A prosthetic hand turns by hand on the fixed hub of its wrist coupling. This part keeps the hand on the hub and is the surface on which it turns.

- Hub: outside thread M15 × 1, ending 8.8 mm above a hard steel disc. The disc's face is the datum.
- Hand: two flanged bronze bushes of 18 mm bore, 6.2 mm long over both flanges. The lower flange runs on the disc. The flanges are 26 mm across.
- Running play: about 0.1 mm on the diameter and 0.1 mm endwise, without adjustment.
- Room above the bushes: a round cavity of 24.2 mm, up to 9.3 mm above the datum. Tools reach it only from above.
- Load: 300 N pull, or 19 N m of tilt.
- Sweat reaches it. 250 a year.

The play has to come out right without adjustment, so one piece is both nut and journal. It bottoms on the disc, and its own length sets the gap: the journal is 6.3 mm long for bushes of 6.2. Its diameter is 17.9 mm, which leaves 1.45 mm of wall outside the thread.

The head is 23.8 mm across and 2.5 mm thick. It clears the cavity by 0.2 mm all round and ends 0.5 mm below its roof. On the bush's flange it covers a ring from 18 to 23.8 mm, which 19 N m presses with about 21 MPa.

There is no room for spanner flats, so two blind holes of 2 mm, 1.3 mm deep, take a pin spanner. The turning hand drags on the head and could unscrew the nut, so its thread is secured with thread locker. The thread runs through the full 8.8 mm.

Stainless 303 resists sweat and runs on bronze. The nut is turned from bar. End face, journal, head and thread are cut in one chucking, so that they run true to each other.

The part in build123d (millimetres):

```python
"""Hub nut. The disc's face, the datum, lies at z = 18.2; the head is up."""

from build123d import *

HIGH = (Align.CENTER, Align.CENTER, Align.MAX)
LEAD_IN = 0.3
RACE_TOP = 16.2
DISC_T = 2
WRIST_BUSH = (18, 20, 3)
BEARING_W = 6.2
WRIST_PLAY = 0.1
HUB_D = 15
HUB_TOP = 27
HUB_NUT_D = 23.8
HUB_PIN_R = 9.8
HUB_PIN = (2, 1.3)


def spun(points):
    """The face of a turned piece's half section, from (diameter, z) points, ready to revolve about z."""
    return Face(Wire.make_polygon([(d / 2, 0, z) for d, z in points]))


def tapped(diameter, depth):
    """Cuts a hole at each current location, which lies on the face and looks out of it."""
    Cylinder(diameter / 2, depth, align=HIGH, mode=Mode.SUBTRACT)


BEARING_Z = RACE_TOP + DISC_T
NUT_Z = BEARING_Z + BEARING_W


def hub_nut_profile():
    journal, under = WRIST_BUSH[0] - WRIST_PLAY, NUT_Z + WRIST_PLAY
    return [(HUB_D, BEARING_Z), (journal - 2 * LEAD_IN, BEARING_Z), (journal, BEARING_Z + LEAD_IN), (journal, under), (HUB_NUT_D, under), (HUB_NUT_D, HUB_TOP), (HUB_D, HUB_TOP)]


with BuildPart() as nut:
    revolve(spun(hub_nut_profile()), Axis.Z)
    with Locations((-HUB_PIN_R, 0, HUB_TOP), (HUB_PIN_R, 0, HUB_TOP)):
        tapped(*HUB_PIN)

result = nut.part
```
